- This part closes the spring drive of a hand-worked fuse switch and limits its handle to 90°. Flame-resistant, insulating.
- X right, Y up from the handle shaft; Z forward from the switch's back.
- Rear half: joins at Z 33, outline 37 x 104 mm; 2.9 x 13 screws at (-14, ±32.5) and (13.5, ±47.6).
- Handle shaft: 12 mm neck, 13.7 mm shoulder at Z 58.8. Its tooth, 6 mm wide, reaches radius 13.5 over Z 53.5 to 58.8 and points to +X in OFF, to -Y in ON. Loads: 4.5 N m, and 200 N forward.
- Cross shaft at Z 33: journals 26 mm (left), 19.5 mm (right).
- Spring pivots at Y ±47, tops at Z 14.4: must not lift.
- In front: a lock slide at Z 61.1, top edge Y 32.6, moving along X; an 8 mm detent ball at Z 65.1 whose spring (37 N) ends at Y -39.5; a cap with hooks at X 1.6 to 7.9, Y ±48.
- M3 tie screws from the right: Y ±36.5, Z 47. Around each, the pole alongside has a 5.6 mm peg that stands 1 mm into this part's right wall.
- Yearly: 30,000.

Stopping the hand is the hardest duty here, so the stops are solid blocks moulded onto the front wall, in PA6-GF30 V0.

- **Stops:** 4,500 / 11.5 = 390 N on a face of 4 x 5.3 mm, or 18 MPa. Each block is 11 mm long behind that face, so it does not shear off.
- **Shaft bore:** 12.3 mm, smaller than the shaft's shoulder. A 200 N tug on the shaft bears on a ring of about 28 mm², or 7 MPa.
- **Two long fingers:** they reach 18.4 mm past the joint and end 0.2 mm above the spring pivots, which keeps these in their cradles.
- **Screw holes:** counterbored to 2.5 mm from the joint, so that 13 mm screws reach 10.5 mm into the rear half.
- **Front face:** it carries the slide's guides, two detent rails and a block that backs the detent spring. The cap's hooks pass through two windows and catch behind the 2 mm wall.

Slides form the flat sides with their holes, and the recesses on top.

The part in FreeCAD (millimetres):

```python
"""Front frame."""

import FreeCAD as App
import Part
from FreeCAD import Vector
from math import radians, sqrt, tan

FRAME_W = 37
HALF_H = 52
WALL = 2
DRAFT = 0.6
CORNER_R = 1.2
SHUT_OFF = 3
SPLIT = 33
FRAME_D = 61
CAP_BACK = 69.2
THROW = 90
RING_D = 26
SPLINE_D = 19.5
SPRING_Z = 8.3
LIMIT_R = 13.5
LIMIT_W = 6
LIMIT_Z = 53.5
LOBE_Y, LOBE_R, BALL_D, DETENT_L = 9.4, 5, 8, 24  # detent of the handle
LOCK_Y = 27.6
LOCK_W = 5
LOCK_T = 3.2
HOOK_Y = 48
NOTCH_X = (1.1, 8.4)
FRAME_SCREWS = [(x, s * y) for x, y in ((-14, 32.5), (13.5, 47.6)) for s in (1, -1)]
PEG_D = 5.6
PEG_H = 1
TIES = [(x, s * y) for x, y in ((-27.5, 41.5), (14, 36.5)) for s in (1, -1)]
DETENT_SPRING = (7.5, 0.9)
SIDES = (1, -1)
LOBE = App.Rotation(Vector(0, 0, 1), THROW / 2).multVec(Vector(0, -LOBE_Y, 0))
BALL = Vector(0, LOBE.y - sqrt((LOBE_R + BALL_D / 2)**2 - LOBE.x**2), (FRAME_D + CAP_BACK) / 2)
DETENT_Y = BALL.y - sqrt((BALL_D / 2)**2 - (DETENT_SPRING[0] / 2 - DETENT_SPRING[1])**2) - DETENT_L


def rect(x0, x1, y0, y1):
    return [(x0, y0), (x1, y0), (x1, y1), (x0, y1)]


def mirrored(corners):
    """A whole outline from the corners of its right half."""
    return corners + [(-x, y) for x, y in corners[::-1]]


def pad(x0, x1, y0, y1, z0, z1, taper=DRAFT):
    """A pad or pocket from z0 that narrows toward z1 by its draft."""
    x0, x1 = sorted((x0, x1))
    y0, y1 = sorted((y0, y1))
    inset = abs(z1 - z0) * tan(radians(taper))
    low = (x0, x1, y0, y1)
    high = (x0 + inset, x1 - inset, y0 + inset, y1 - inset)
    if z1 < z0:
        low, high, z0, z1 = high, low, z1, z0
    # a wedge rises along Y, so it is stood up along Z
    wedge = Part.makeWedge(low[0], z0, -low[3], -high[3], high[0],
                           low[1], z1, -low[2], -high[2], high[1])
    return wedge.rotated(Vector(0, 0, 0), Vector(1, 0, 0), 90)


def post(d, z0, z1, x=0, y=0):
    """A round pad or pocket."""
    r0 = d / 2
    r1 = r0 - abs(z1 - z0) * tan(radians(DRAFT))
    if z1 < z0:
        r0, r1, z0, z1 = r1, r0, z1, z0
    return Part.makeCone(r0, r1, z1 - z0, Vector(x, y, z0))


def rounded(room, mouth, radius=CORNER_R):
    """A moulding's room with all corners rounded but those at the height of its mouth."""
    return room.makeFillet(radius, [e for e in room.Edges if abs(e.CenterOfMass.z - mouth) > 0.1])


def across(corners, x0, x1):
    """A profile in (y, z), extruded from x0 to x1."""
    points = [Vector(x0, y, z) for y, z in corners]
    return Part.Face(Part.makePolygon(points + points[:1])).extrude(Vector(x1 - x0, 0, 0))


def rod(d, y, z, x0, x1):
    """A pin or hole along X."""
    return Part.makeCylinder(d / 2, x1 - x0, Vector(x1, y, z), Vector(-1, 0, 0))


def frame_shell(face, ties, boss):
    """A tray from the split to its face, screw bosses, half of each bearing and blocks for the tie inserts."""
    w, way = FRAME_W / 2, 1 if face > SPLIT else -1
    floor, top = face - way * WALL, HALF_H - abs(face - SPLIT) * tan(radians(DRAFT))
    side = mirrored([(HALF_H, SPLIT), (top, face)])
    room = rounded(pad(WALL - w, w - WALL, WALL - HALF_H, HALF_H - WALL, SPLIT, floor), SPLIT)
    bosses = []
    for x, y in FRAME_SCREWS:
        # each boss has its seam in the nearest side wall
        turn = 180 if x < 0 else 0
        bosses.append(post(boss, floor + way, SPLIT, x, y).rotated(Vector(x, y, 0), Vector(0, 0, 1), turn))
    shell = across(side, -w, w).cut(room.cut(bosses))
    blocks = []
    for s, (x, y) in zip(SIDES, ties):
        blocks.append(pad(10.2, w - 1, y - 4.2, y + 4.2, floor, SPLIT + x - way * 4))
        blocks.append(pad(14, w - 1, s * 47, s * 51, floor, SPLIT))
    shell = shell.fuse(blocks).removeSplitter()
    return shell.cut([
        rod(RING_D + 0.3, 0, SPLIT, -w, -14),
        rod(SPLINE_D + 0.3, 0, SPLIT, 14, w),
    ])


def tie_seats(ties):
    """Peg sockets and holes for heat-set inserts in a frame's right wall."""
    seats = []
    for x, y in ties:
        seats.append(rod(PEG_D + 0.2, y, SPLIT + x, FRAME_W / 2 - PEG_H, FRAME_W))
        seats.append(rod(4, y, SPLIT + x, 11.5, FRAME_W))
    return seats


def detent_rails(end, z0, z1):
    """The detent's ball and spring run between two rails on the front frame and two on the cap."""
    return [pad(s * 3.45, s * 4.9, end, -10, z0, z1) for s in SIDES]


def insert_cores():
    return [pad(12.3, 16.4, y - 2, y + 2, FRAME_D, SPLIT + x + 4) for x, y in TIES[2:]]


def hook_windows():
    return [pad(*NOTCH_X, s * (HOOK_Y - 0.2), s * 54, FRAME_D, 50, SHUT_OFF) for s in SIDES]


w, floor = FRAME_W / 2, FRAME_D - WALL
frame = frame_shell(FRAME_D, TIES[2:], 9)
frame = frame.cut(post(12.3, floor, FRAME_D))
frame = frame.cut([post(6.3, FRAME_D, SPLIT + 2.5, x, y) for x, y in FRAME_SCREWS])
frame = frame.cut([post(3.2, SPLIT + 2.5, SPLIT, x, y) for x, y in FRAME_SCREWS])
frame = frame.cut(tie_seats(TIES[2:]))
frame = frame.cut(insert_cores())

parts = [
    pad(LIMIT_R - 4, LIMIT_R, LIMIT_W / 2 + 0.03, 14, floor + 1, LIMIT_Z),  # stops at OFF and ON
    pad(-14, -LIMIT_W / 2 - 0.03, -LIMIT_R, 4 - LIMIT_R, floor + 1, LIMIT_Z),
]
for s in SIDES:
    parts.append(pad(-3.2, 0, s * 46.2, s * 51, floor + 1, SPLIT))  # fingers that keep the spring seats down
    parts.append(pad(-2.8, -0.4, s * 46.7, s * 49.7, SPLIT, SPRING_Z + 6.3))
    parts.append(across(mirrored([(LOCK_Y - 0.2, FRAME_D), (LOCK_Y - 0.3, CAP_BACK), (4.6, CAP_BACK), (4.4, 63)]),
                        s * (w - WALL), s * w))
frame = frame.fuse(parts).removeSplitter()
frame = frame.cut(hook_windows())
frame = frame.cut(pad(WALL - w - 0.1, w - WALL + 0.1, -30, 30, CAP_BACK, FRAME_D))

parts = [
    pad(-10, w - WALL, LOCK_Y + LOCK_W + 0.15, 34.2, FRAME_D, FRAME_D + LOCK_T),  # guides of the lock slide
    pad(-14.4, -11, 3.5, 6.85, FRAME_D, FRAME_D + LOCK_T),
]
parts += detent_rails(DETENT_Y - 1, FRAME_D, BALL.z - 2.2)
parts.append(pad(-5.5, 5.5, DETENT_Y - 2.4, DETENT_Y + 0.04, FRAME_D, CAP_BACK - 0.3))
frame = frame.fuse(parts).removeSplitter()

cuts = []
for i in range(4):
    x = 4.7 * (i - 1.5)
    cuts.append(across(rect(HALF_H - 0.5, HALF_H, 39.5, 41.5), x + 1.1, x + 3.6))
for y, z in ((-44, 51), (-37, 45), (-1, 48.5)):
    cuts.append(rod(2.6, y, z, -w, 3 - w))
cuts.append(across(rect(-5, 1, 51.5, 54), -w, 3 - w))
frame = frame.cut(cuts)

result = frame.removeSplitter()
Part.show(result)
```
